- Holds the magnet and six contacts of a two-pole relay on a circuit board; must part coil from contacts and pole from pole.
- Datum: board face z = 0, centre line y = 0, moving blades x = 0.
- Contacts: tabs 0.6 x 3.6 mm at x = -5, 0.375 and 5, y = ±3.5, starting at z = 1. Pins of 0.6 x 1 mm continue into the board.
- Yoke: foot rests at z = 2. Its 1.2 mm upright is centred on x = -9.9, 10.4 mm wide, and 12.4 over two lugs at z = 5 to 12.
- Core: rivet head 4.2 mm across, 0.7 mm below the yoke's foot, at x = -16.2.
- Bobbin: 10.4 mm wide foot, must not turn. Coil pins, 0.6 x 1 mm, at x = -21.2, y = ±3.5.
- Pusher: 8.1 x 1.2 mm, centred at z = 16.2, slides 0.68 mm along x.
- Cover: inside 28.85 x 12.75 mm. Ribs under its roof come down to z = 17, between coil and contacts and between the poles; they part the contacts' upper ends, which reach z = 23.1.
- 250 V, flame class V-0; 100,000 yearly.

Every position that sets the contact gap starts in this piece, so it is one injection moulding. PBT-GF30 V0 is stiff, insulates and meets the flame class.

- **Contact seats:** grooves 4 mm deep grip both edges of each tab. They are 0.06 mm tighter than the brass in thickness and width, so the contacts stay upright without glue.
- **Partitions:** one wall crosses between coil and contacts, another runs between the poles. Both rise to z = 17 and taper from 1.2 mm to 0.94 mm for draft.
- **Pusher guide:** a notch 8.3 mm wide in the top of the cross wall carries the pusher with 0.1 mm each side.
- **Yoke:** two cheeks have 1.14 mm grooves for the 1.2 mm lugs. The grooves start at z = 4.5, below the lugs, so the yoke's foot lands on the floor first. The cheeks stand 10.6 mm apart and also keep the bobbin's foot from turning.
- **Floor:** 2 mm thick, with a 5 mm recess, 1 mm deep, that clears the core's rivet.

CAD program (FreeCAD, mm):

```python
"""Relay base. Seats the yoke and the six contacts, and parts coil from contacts and pole from pole"""

import FreeCAD as App
import Part
from FreeCAD import Vector
from math import radians, sin, tan

DRAFT = 0.5
BARRIER_T = 1.2
RELAY_X = -8.15
RELAY_L = 28.7
RELAY_W = 12.6
RELAY_FLOOR = 2
PARTITION_X = -6
SEAT_T = 2.4
SEAT_FROM = 1
SEAT_TO = 5
TIGHT = 0.06
CORE_X = -16.2
CORE_RIVET = 4.2
POLE_HEIGHT = 24
COIL_D = 10
IRON_T = 1.2
YOKE_LUG = 1
YOKE_LUG_TO = 12
HINGE_X = -9.3
ARMATURE_SWING = 5
PUSHER_W = 8.1
PUSHER_T = 1.2
PUSHER_HEIGHT = 16.2
PRONG_L = 2.6
NOSE_X = -0.6
ROW_PITCH = 7
TAB_T = 0.6
TAB_W = 3.6
TAB_PIN = 1
BLADE_T = 0.15
CONTACT_PITCH = 5
PUSHER_STROKE = (POLE_HEIGHT - PUSHER_HEIGHT) * sin(radians(ARMATURE_SWING))
PARTITION_H = PUSHER_HEIGHT + PUSHER_T / 2 + 0.2
ROWS = (ROW_PITCH / 2, -ROW_PITCH / 2)
CONTACT_PINS = {"break": -CONTACT_PITCH, "common": (TAB_T + BLADE_T) / 2, "make": CONTACT_PITCH}
RELAY_PINS = {"coil": CORE_X - COIL_D / 2, **CONTACT_PINS}


def block(x, y, z, length, width, height):
    """A box that stands on z, centred on x and y."""
    return Part.makeBox(length, width, height, Vector(x - length / 2, y - width / 2, z))


def drafted_block(x, y, z, length, width, height, angle=DRAFT):
    """A block with sides that lean in as they rise."""
    wires = []
    for rise in (0, height):
        lean = rise * tan(radians(angle))
        dx, dy = length / 2 - lean, width / 2 - lean
        corners = [(-dx, -dy), (dx, -dy), (dx, dy), (-dx, dy), (-dx, -dy)]
        wires.append(Part.makePolygon([Vector(x + cx, y + cy, z + rise) for cx, cy in corners]))
    return Part.makeLoft(wires, True, True)


end, yoke_x = RELAY_X + RELAY_L / 2, HINGE_X - IRON_T / 2
seats = [(x, y) for x in CONTACT_PINS.values() for y in ROWS]
base = block(RELAY_X, 0, 0, RELAY_L, RELAY_W, RELAY_FLOOR)

# Grooved posts grip both edges of each contact above its pin
post_h = SEAT_TO - RELAY_FLOOR
posts = [
    block(x, 0, RELAY_FLOOR, SEAT_T, RELAY_W, post_h).cut(
        [block(x, y, RELAY_FLOOR, SEAT_T, TAB_W - 2, post_h) for y in ROWS]
    )
    for x in CONTACT_PINS.values()
]
base = base.fuse(posts).removeSplitter()
wall_h = PARTITION_H - RELAY_FLOOR
partition = drafted_block(PARTITION_X, 0, RELAY_FLOOR, BARRIER_T, RELAY_W, wall_h)
barrier = drafted_block((PARTITION_X + end) / 2, 0, RELAY_FLOOR, end - PARTITION_X, BARRIER_T, wall_h)
base = base.fuse([partition, barrier]).removeSplitter()
base = base.cut([block(x, y, SEAT_FROM, TAB_T - TIGHT, TAB_W - TIGHT, SEAT_TO - SEAT_FROM) for x, y in seats])
base = base.cut([block(x, y, 0, TAB_T + 0.3, TAB_PIN + 0.3, RELAY_FLOOR) for x, y in seats])

# Two cheeks take the yoke's lugs; the floor clears the core's rivet and the coil's pins
cheek_y = (RELAY_W - YOKE_LUG) / 2
cheeks = [
    drafted_block(yoke_x, y, RELAY_FLOOR, 2 * (PARTITION_X - yoke_x), YOKE_LUG, YOKE_LUG_TO - RELAY_FLOOR)
    for y in (-cheek_y, cheek_y)
]
base = base.fuse(cheeks).removeSplitter()
base = base.cut(block(yoke_x, 0, SEAT_TO - 0.5, IRON_T - TIGHT, RELAY_W, YOKE_LUG_TO))
base = base.cut(Part.makeCylinder(CORE_RIVET / 2 + 0.4, RELAY_FLOOR / 2, Vector(CORE_X, 0, RELAY_FLOOR / 2)))
base = base.cut([block(RELAY_PINS["coil"], y, 0, TAB_T + 0.3, TAB_PIN + 0.3, RELAY_FLOOR) for y in ROWS])

# Guide of the pusher
guide_x = NOSE_X - PRONG_L + PUSHER_STROKE + 0.4
base = base.cut(
    block(guide_x + PARTITION_X / 2, 0, PUSHER_HEIGHT - PUSHER_T / 2, -PARTITION_X, PUSHER_W + 0.2, 2 * PUSHER_T)
)

result = base.removeSplitter()
Part.show(result)
```
